Design the base of a desk paper punch, 200,000 a year. Measure x from the middle, y from the tray's front edge, z from the desk.

- Paper slides over it at z 13.
- Two die plates, 49 × 25.6 × 1.5 mm, front edges at y 9.4, slide along x just below the paper. They click at x ±28.5, 38, 44 and 54.
- Each has three 5.58 mm dies, 19 apart, at y 16; chips fall through. Two 5 mm shoulders, ±13 from its middle, pass down at y 30 to a click spring.
- Uprights, 3 mm thick, stand against the ends at x ±88.5, on 3 mm rivets at y 31 and 51, z 5.7. Their lower jaws reach forward to y 4.4 and bear under the deck's front corners, at z 11.
- A 5 × 8 × 175 mm bar is welded behind the front edge.
- It stands in the tray, which is 62 mm from front to rear with walls and floor of 1.2 mm. Tray barbs, 10 mm long, enter front and rear at x ±65, z 4.5 to 6.4.
- A guide strip leaves at y 11 to 23, below z 2.4. Its dog, up to z 4, stops at x 86.5.

The dies press down with 1,100 N.

The base is a beam between the uprights with sliding tracks in it, so I stamp it from 2 mm S355MC, the cold-forming sheet grade, in a progressive die and turn the edges down for stiffness.

Each track is sunk 1.8 mm, which puts a 1.5 mm plate 0.3 mm under the paper. Its walls slope at 45 degrees so that the sheet can be drawn. The chip slot is 6.2 mm wide and backs the plate to within 0.31 mm of each die's edge. The shoulders run in a slot 5.3 mm wide and 56.5 mm long, whose ends stop the head at x 28.5 and 54. Cross slots of 2.8 mm take the click spring at the four settings, and ticks on the rear deck show them.

The end flanges are cut away to z 3 at the guide: the strip passes with 0.6 mm to spare, and the dog catches by 1 mm. Windows of 10.8 × 2.8 mm take the barbs. Reliefs part the bends at the corners.

CAD program (CadQuery, mm):

```python
"""Base."""

import math

import cadquery as cq

PITCH = 19
SETTINGS = [gap / 2 + PITCH for gap in (19, 38, 50, 70)]  # middle of a head from the centre
PIN_Y = 16
TICK_W, TICK_L, TICK_DEPTH = 0.6, 4.5, 0.2
WALL = 1.2
TRAY_W = 62
BARB_XS = (-65, 65)
BARB_L = 10
BARB_Z = 4
BASE_L, DECK_Z, BASE_FRONT = 183, 13, 1.7
BASE_T = 2
BASE_R = 0.8 * BASE_T
BASE_REAR = TRAY_W - BASE_FRONT
TRACK_L, TRACK_DEPTH, TRACK_R = 75.8, 1.8, 2
TRACK_FRONT = 9.2  # the track stays one thickness clear of the front bend
TRACK_REAR, CHIP_SLOT_W, POST_SLOT_W, CLICK_W, CLICK_L = 39, 6.2, 5.3, 2.8, 11
TRAVEL, TRACK_X, TRACK_Z = SETTINGS[-1] - SETTINGS[0], (SETTINGS[0] + SETTINGS[-1]) / 2, DECK_Z - TRACK_DEPTH
END_FRONT, END_STEP, END_REAR, END_CLEAR_Z, RELIEF = 11.5, 25.5, 56, 3, 2.5
WINDOW_L, WINDOW_H, WINDOW_Z, SCALE_Y = BARB_L + 0.8, 2.8, BARB_Z + 0.4, 46.5
UPRIGHT_T = 3
UPRIGHT_X = BASE_L / 2 - UPRIGHT_T  # inner face
RIVET_D = 3
RIVET_YS = (31, 51)
RIVET_Z = 5.7
RIVET_PLAY = 0.3
POST_XS = (-13, 13)
POST_Y = 14
POST_D = 5

bend = BASE_R + BASE_T


def channel(inset):
    """Right half of the deck's block, rounded along its top edges."""
    return (
        cq.Workplane(origin=(0, TRAY_W / 2, WALL))
        .box(
            BASE_L / 2,
            BASE_REAR - BASE_FRONT - 2 * inset,
            DECK_Z - WALL - inset,
            centered=(False, True, False),
        )
        .edges("|X and >Z")
        .fillet(bend - inset)
    )


# Deck with its front and rear edges turned down
base = channel(0).cut(channel(BASE_T))
base = base.cut(
    cq.Workplane(origin=(UPRIGHT_X - bend, END_FRONT - RELIEF, 0)).box(2 * bend, TRAY_W, DECK_Z, centered=False)
)
base = base.cut(
    cq.Workplane(origin=(UPRIGHT_X - bend, END_FRONT - RELIEF / 2, 0)).circle(RELIEF / 2).extrude(DECK_Z)
)

# End flange, shallow where the paper guide passes under it
diagonal = math.sqrt(0.5)
flange_bottom = WALL - (DECK_Z - bend)
flange = (
    cq.Workplane("XZ", origin=(UPRIGHT_X - bend, END_FRONT, DECK_Z - bend))
    .moveTo(0, bend)
    .threePointArc((bend * diagonal, bend * diagonal), (bend, 0))
    .lineTo(bend, flange_bottom)
    .lineTo(BASE_R, flange_bottom)
    .lineTo(BASE_R, 0)
    .threePointArc((BASE_R * diagonal, BASE_R * diagonal), (0, BASE_R))
    .close()
    .extrude(END_FRONT - END_REAR)
)
base = base.union(flange)
base = base.cut(
    cq.Workplane(origin=(UPRIGHT_X - BASE_T, END_FRONT, 0)).box(
        BASE_T, END_STEP - END_FRONT, END_CLEAR_Z, centered=False
    )
)
base = base.cut(
    cq.Workplane("YZ", origin=(UPRIGHT_X, 0, 0))
    .pushPoints([(y, RIVET_Z) for y in RIVET_YS])
    .circle((RIVET_D + RIVET_PLAY) / 2)
    .extrude(-BASE_T)
)

# Sunken track, with a slot for the chips, one for the head's rivets, and a cross slot and a tick at each setting
track = cq.Sketch().rect(TRACK_L, TRACK_REAR - TRACK_FRONT).vertices().fillet(TRACK_R)
pan = (
    cq.Workplane(origin=(TRACK_X, (TRACK_FRONT + TRACK_REAR) / 2, TRACK_Z))
    .placeSketch(track)
    .extrude(TRACK_DEPTH, taper=-45)
)
base = base.union(pan.translate((0, 0, -BASE_T))).cut(pan)
slots = (
    cq.Workplane(origin=(0, 0, TRACK_Z))
    .moveTo(TRACK_X, PIN_Y)
    .slot2D(TRAVEL + 2 * PITCH + CHIP_SLOT_W, CHIP_SLOT_W)
    .extrude(-BASE_T)
    .moveTo(TRACK_X, PIN_Y + POST_Y)
    .slot2D(TRAVEL + 2 * POST_XS[1] + POST_D, POST_SLOT_W)
    .extrude(-BASE_T)
    .pushPoints([(x, PIN_Y + POST_Y) for x in SETTINGS])
    .slot2D(CLICK_L, CLICK_W, 90)
    .extrude(-BASE_T)
)
base = base.cut(slots)
base = base.cut(
    cq.Workplane(origin=(0, 0, DECK_Z))
    .pushPoints([(x, SCALE_Y) for x in SETTINGS])
    .box(TICK_W, TICK_L, 2 * TICK_DEPTH)
)

# Windows for the tray's barbs
base = base.cut(
    cq.Workplane(origin=(BARB_XS[1], 0, WINDOW_Z))
    .box(WINDOW_L, TRAY_W, WINDOW_H, centered=(True, False, False))
    .edges("|Y")
    .fillet(BASE_T / 2)
)

result = base.union(base.mirror("YZ"))
```
